Design the base cloth of a powered exercise glove for a left hand. It covers the back of the hand, wraps a wrist 57 x 40 mm and closes on the palm side; the wearer fastens it one-handed.

Datum: the middle of the wrist's back, x toward the fingers, y toward the little finger, in mm. Four finger actuators are sewn on at (70, -45), (86, -21), (81, -2.5) and (66, 14), turned -13°, -13°, 7° and 21°. Each has a heel 13 wide that reaches 10 back. An actuator pushes back with up to 18 N, while its strip pulls forward with the same force 12 mm lower. A tube guide covers x 14 to 54, y -27 to 16. A thumb piece is sewn under the edge near y = -30, x 42 to 66. The closure is a hook strap 25 wide and 2 thick, sewn inside the end that comes round the little finger's side; it grips the outer face of the end that comes round the thumb's side. A hook patch beside it takes the thumb piece's tongue. Expect sweat and daily wear. Yearly need: 20,000.

Each actuator's push and pull cancel, but they leave a couple of about 0.21 N m that tries to rock its heel. The cloth must spread that over the hand and still bend round the wrist. I use neoprene faced with fabric, 3 mm thick. The outer face must be loop fabric, or the hook strap has nothing to grip.

It is one flat piece, about 240 x 108 mm, cut on a steel-rule die, so no seam crosses the wrist. From the back, a broad wing goes round the little finger's side and ends in a rounded flap on the palm. A cuff, 26 mm wide at its root and 37 mm at its end, goes round the thumb's side and ends under that flap, where the wearer can pull the two together and press the hook strap onto the cuff. A 4 mm slot separates the cuff from the cloth ahead of it, so the cuff can wrap while the back stays flat. The front edge steps forward under the middle and ring fingers' actuators, which stand furthest along the hand.

The model, in CadQuery:

```python
"""Back panel."""

import math
import cadquery as cq

PANEL_T = 3
ULNAR = [(17, 70, 7), (14, 100, 21)]  # round the wrist: flat run, bend angle, inside radius
RADIAL = [(12, 97, 17), (10.4, 93, 17)]  # the cuff ends parallel to the flap and 2 mm inside it, which leaves room for the hook strap
CUFF_H = 34
CUFF_LAP = 20
FLAP_L = 56
FLAP_R = 16


def rounded_outline(corners):
    """A closed outline through corners (x, y) or (x, y, radius); the first corner is sharp."""
    points = [cq.Vector(c[0], c[1]) for c in corners]
    outline = cq.Workplane("XY").moveTo(points[0].x, points[0].y)
    for k in range(1, len(corners)):
        p = points[k]
        if len(corners[k]) == 2:
            outline = outline.lineTo(p.x, p.y)
            continue
        r = corners[k][2]
        a, b = (points[k - 1] - p).normalized(), (points[(k + 1) % len(points)] - p).normalized()
        half = a.getAngle(b) / 2
        reach = r / math.tan(half)
        start, end = p + a * reach, p + b * reach
        middle = p + (a + b).normalized() * (r / math.sin(half) - r)
        outline = outline.lineTo(start.x, start.y).threePointArc((middle.x, middle.y), (end.x, end.y))
    return outline.close()


def window(x0, x1, y0, y1):
    """A block that takes in the flat panel's whole thickness."""
    return cq.Workplane("XY").box(x1 - x0, y1 - y0, 4 * PANEL_T).translate(((x0 + x1) / 2, (y0 + y1) / 2, 0))


def round_wrist(runs, side):
    """Where each crease round one side of the wrist starts and ends on the flat panel."""
    marks, y = [], 0
    for run, angle, radius in runs:
        taken = math.radians(angle) * (radius + PANEL_T / 2)
        marks += [side * (y + run), side * (y + run + taken)]
        y += run + taken
    return marks


def in_crease(y, radius, angle):
    """A turn round the axis of the crease that starts at y."""
    centre = -(PANEL_T + radius)
    return cq.Location((0, y, centre), (1, 0, 0), angle) * cq.Location((0, -y, -centre))


def cloth(flat, runs, side):
    """The flat panel laid round its creases on one side of the wrist."""
    top, marks = flat.faces(">Z").val(), round_wrist(runs, side)

    def strip(y0, y1):
        return flat.intersect(window(-400, 400, min(y0, y1), max(y0, y1))).solids().val()

    solids, place, start = [], cq.Location(), -side * 400
    for k, (_, angle, radius) in enumerate(runs):
        y0, y1 = marks[2 * k], marks[2 * k + 1]
        solids.append(strip(start, y0).moved(place))
        steps, sections = max(8, round(angle / 10)), []
        for i in range(steps + 1):
            y = y0 + (y1 - y0) * i / steps
            span = top.intersect(cq.Edge.makeLine(cq.Vector(-400, y, 0), cq.Vector(400, y, 0))).Edges()[0]
            a, b = sorted([span.startPoint().x, span.endPoint().x])
            section = cq.Wire.makePolygon(
                [cq.Vector(a, y0, 0), cq.Vector(b, y0, 0), cq.Vector(b, y0, -PANEL_T), cq.Vector(a, y0, -PANEL_T)],
                close=True,
            )
            sections.append(section.moved(place * in_crease(y0, radius, -side * angle * i / steps)))
        solids.append(cq.Solid.makeLoft(sections))
        place = place * in_crease(y0, radius, -side * angle) * cq.Location((0, y0 - y1, 0))
        start = y1
    solids.append(strip(start, side * 400).moved(place))
    return cq.Workplane(obj=solids[0].fuse(*solids[1:], glue=True, tol=1e-4))


def wing_corners(marks):
    """The ulnar wing and its flap: the top edge falls from the little finger's knuckle across the palm."""
    back, side, palm = marks[0] - 3, marks[2] - 3, marks[3] + 2
    return [(90, back), (94, side), (68, palm), (38, palm + FLAP_L - 2, FLAP_R), (17, palm + FLAP_L - 2, FLAP_R), (2, palm + 14, 50), (1, palm), (8, side), (8, back)]


def back_panel_flat():
    ulnar, radial = round_wrist(ULNAR, 1), round_wrist(RADIAL, -1)
    cuff_end, slit = radial[3] - CUFF_LAP, radial[0] + 3
    cuff = [(8, slit), (-3, cuff_end, 4), (CUFF_H, cuff_end, 4), (CUFF_H, slit, 1.5), (CUFF_H + 4, slit, 1.5), (CUFF_H + 4, -21, 2)]
    knuckles = [(46, -26, 6), (59, -36, 4), (59, -52, 3), (91, -60, 3), (95, -38, 2), (105, -36, 2), (103, 9, 2), (93, 10, 1.5)]
    return rounded_outline([*wing_corners(ulnar), *cuff, *knuckles]).extrude(-PANEL_T)


flat = back_panel_flat()
cuff = window(-20, CUFF_H + 2, -400, 0)

result = cloth(flat.cut(cuff), ULNAR, 1).union(cloth(flat.intersect(cuff), RADIAL, -1))
```
